We need 50,000 a year of the part that joins a fan rotor's aluminium bell to its steel shaft. The datum is the bell's flat nose.

- Bell: cast round the part at about 650 °C, from 0.4 mm ahead of the nose to 8.5 mm behind it, as a hub 20 mm across.
- Shaft: 8.03 mm across where it is held, pressed in from behind over 10 mm until flush with the part's front. That front stands 1 mm ahead of the nose, so that the press's anvil clears the bell's 0.5 mm bosses.
- Spring: 9.3 mm inside, 11.5 mm outside. It pushes forward on the part 9 mm behind the nose, with 6.2 mm x 5.3 N/mm = 33 N.

Air thrust pulls the bell back with 10 N. Motor torque doesn't pass here, only bearing drag. The rotor runs with a 0.3 mm air gap, so the shaft must be true to it. Allow for 78 K of warming.

C360 brass turns quickly from bar and stays solid at 650 °C, when the aluminium is cast round it. It also expands almost as much as aluminium, so the two stay together when warm. Against the steel shaft it gives up 9 x 10⁻⁶ x 8 mm x 78 = 0.006 mm of the 0.03 mm press fit.

The bush is 15.5 mm across and 10 mm long. A groove 3 mm wide and 13 mm across fills with aluminium and locks it lengthwise, while 2.5 mm of wall remains round the bore. A knurl rolled on the outside behind the groove, not drawn, stops it turning.

The rear face stands 0.5 mm out of the casting, so the spring bears on a turned face and not on cast metal. The 8 mm bore is finished after casting, in one chucking with the air gap, because casting can't place the bush truly enough for a 0.3 mm gap. Chamfers of 0.3 mm at the bore lead the shaft in.

The part in FreeCAD (millimetres):

```python
"""Hub bush. z = 0 is its rear face, 9 mm behind the bell's nose, and z runs toward the front."""

import FreeCAD as App
import Part
from FreeCAD import Vector

BUSH_D = 15.5
BUSH_L = 10
BUSH_CHAMFER = 0.3
BUSH_GROOVE_D, BUSH_GROOVE_AT, BUSH_GROOVE_W = 13, 3.5, 3  # with a knurl behind it, keys the bush in the casting
SHAFT_D = 8


def ring(outside, bore, height):
    """A plain ring that stands on z = 0."""
    body = Part.makeCylinder(outside / 2, height)
    return body.cut(Part.makeCylinder(bore / 2, height))


def make_hub_bush(bore=SHAFT_D):
    bush = Part.makeCylinder(BUSH_D / 2, BUSH_L)
    top = [e for e in bush.Edges if e.CenterOfMass.z > BUSH_L - 0.01]
    bush = bush.makeChamfer(BUSH_CHAMFER, top)
    bush = bush.cut(Part.makeCylinder(bore / 2, BUSH_L))
    bore_edges = [e for e in bush.Edges
                  if isinstance(e.Curve, Part.Circle) and abs(e.Curve.Radius - bore / 2) < 0.01]
    bush = bush.makeChamfer(BUSH_CHAMFER, bore_edges)
    groove = ring(BUSH_D + 1, BUSH_GROOVE_D, BUSH_GROOVE_W)
    return bush.cut(groove.translated(Vector(0, 0, BUSH_GROOVE_AT)))


result = make_hub_bush()
Part.show(result)
```
